Half of a hot end's clamp is fixed to the print head; the shroud is the other half, and also leads a fan's air over the cooler. Take the cooler's lower end on the nozzle's axis as datum, with the fixed half's face at x 0.5 and the shroud on the negative side: fins of 22 mm diameter reach up to z 25, a 12 mm neck runs from z 32 to 38 under a 16 mm collar that ends at z 42, with a second 16 mm collar beneath it from z 29 to 32, and screw holes in the fixed half lie at y ±11.5, z 35. The fan is 30 × 30 × 10 mm with holes 24 mm apart, centred at z 13.2; a 6 × 3 mm magnet must face down at x -20.5, y 10, z -6.3 for a height sensor. Filament pushes the cooler down with up to 75 N, and a heater block at 240 °C, reaching to x -9.5 and y ±10, has its top at z -3. Yearly need: ten.

One printed PA12 piece clamps the neck, ducts the air and carries the magnet. It is 34 mm wide and 15.5 mm deep, and faces the fixed half across a 1 mm gap, so its two screws really close on the neck.

A rib fills the neck's groove with 0.3 mm of room beneath it. The collar bears on the rib's top, where the filament pushes it.

Below, a 23 mm bore surrounds the fan's half of the fins with 0.5 mm of clearance, so little air slips past them. The fan blows in through a 25 mm opening. Its two screws sit in the upper corners. Under the fan, a small ledge has a pocket 1.5 mm deep, from which the magnet stands out 1.5 mm.

A recess keeps 4 mm from the heater block's sides, but only 1.5 mm above its corners. That is close for PA12 and has to be proved at 240 °C.

The part in build123d (millimetres):

```python
"""Shroud. Clamps the hot end's neck, and leads the fan's air through the fins; the Z sensor finds the magnet in its ledge. Here z counts from the floor under the printer, and the cooler's lower end lies at 114.8."""

from build123d import *

X, Y, Z = Vector(1, 0, 0), Vector(0, 1, 0), Vector(0, 0, 1)
SIDES, UP, CUT = (-1, 1), (Align.CENTER, Align.CENTER, Align.MIN), Mode.SUBTRACT
P = 45
FOOT_H = 20
BASE_TOP = FOOT_H + P
BED_T = 5
FILM_T = 0.2
JACK_L = 8
BED_Z = BASE_TOP + JACK_L - BED_T
BED_TOP = BED_Z + BED_T + FILM_T
MAGNET_POCKET = 6.1
LEDGE_MAGNET_SUNK = 1.5
SLIT = 1
TIP_Z = BED_TOP + 20.1
HEATER_W = 20
BREAK_Z = TIP_Z + 12.5
BREAK_LOW = 6
BREAK_NECK = 3
COOLER_Z = BREAK_Z + BREAK_LOW + BREAK_NECK
COOLER_L = 42
FIN_D = 22
COLLAR_D = 16
NECK_D = 12
NECK_Z = (32, 38)
NECK_PLAY = 0.3
COLLAR_Z = 29
CLAMP_Z, CLAMP_SCREW_Y, SHROUD_X, SHROUD_W, SHROUD_Z = COOLER_Z + sum(NECK_Z) / 2, 11.5, -16, 34, 110
FAN = 30
FAN_HOLES = 24
FAN_BORE = 27
COOLER_FAN_Z = 128
FAN_PILOT, LEDGE = 10, (-20.5, 10)
FAN_SCREWS = [(FAN_HOLES / 2, s * FAN_HOLES / 2) for s in SIDES]  # on the side that a driver reaches


def facing(at, way, x_dir=None):
    """A place whose z axis points along way."""
    return Plane(origin=at, z_dir=way, x_dir=x_dir or (Y if abs(Vector(way).X) > 0.9 else X)).location


def block(xs, ys, zs, mode=Mode.ADD):
    with Locations((min(xs), min(ys), min(zs))):
        Box(*(abs(b - a) for a, b in (xs, ys, zs)), align=Align.MIN, mode=mode)


def bosses(d, spots, way, length, mode=Mode.ADD):
    with Locations(*[facing(at, way) for at in spots]):
        Cylinder(d / 2, length, align=UP, mode=mode)


def holes(d, mouths, way, depth, lead_in=0):
    bosses(d, mouths, way, depth, CUT)
    if lead_in:
        with Locations(*[facing(at, way) for at in mouths]):
            Cone(d / 2 + lead_in, d / 2, lead_in, align=UP, mode=CUT)


PILOT = {2.2: 1.7, 2.9: 2.3, 4.2: 3.3}  # for thread-forming screws


def neck_seat():
    """The groove mount's room, the same in both halves of the clamp. The upper collar bears on the rib, where the filament pushes it; there is play under the rib and, in the fixed half, over that collar."""
    holes(NECK_D, [(0, 0, COOLER_Z)], Z, COOLER_L)
    holes(COLLAR_D + 0.4, [(0, 0, COOLER_Z + NECK_Z[1])], Z, COOLER_L - NECK_Z[1] + NECK_PLAY)
    holes(COLLAR_D + 0.4, [(0, 0, COOLER_Z)], Z, NECK_Z[0] + NECK_PLAY)


with BuildPart() as shroud:
    with BuildSketch(Plane.XY.offset(SHROUD_Z)) as plan:
        with Locations((SHROUD_X, 0)):
            Rectangle(-SHROUD_X - SLIT / 2, SHROUD_W, align=(Align.MIN, Align.CENTER))
        chamfer(plan.vertices().group_by(Axis.X)[0], 1)
    extrude(amount=COOLER_Z + COOLER_L - 0.3 - SHROUD_Z)
    block((LEDGE[0] - 5, SHROUD_X), (LEDGE[1] - 6, LEDGE[1] + 6), (SHROUD_Z, COOLER_FAN_Z - FAN / 2 - 0.4))
    holes(MAGNET_POCKET, [(*LEDGE, SHROUD_Z)], Z, LEDGE_MAGNET_SUNK)
    holes(FIN_D + 1, [(0, 0, SHROUD_Z)], Z, COOLER_Z + COLLAR_Z - 1 - SHROUD_Z)
    block((SHROUD_X + 2.5, 0), (-HEATER_W / 2 - 4, HEATER_W / 2 + 4), (SHROUD_Z, COOLER_Z - 1.5), CUT)
    holes(FAN_BORE - 2, [(SHROUD_X, 0, COOLER_FAN_Z)], X, -SHROUD_X - 5)
    neck_seat()
    holes(3.4, [(SHROUD_X, s * CLAMP_SCREW_Y, CLAMP_Z) for s in SIDES], X, -SHROUD_X)
    holes(PILOT[2.9], [(SHROUD_X, y, COOLER_FAN_Z + z) for z, y in FAN_SCREWS], X, FAN_PILOT)

result = shroud.part
```
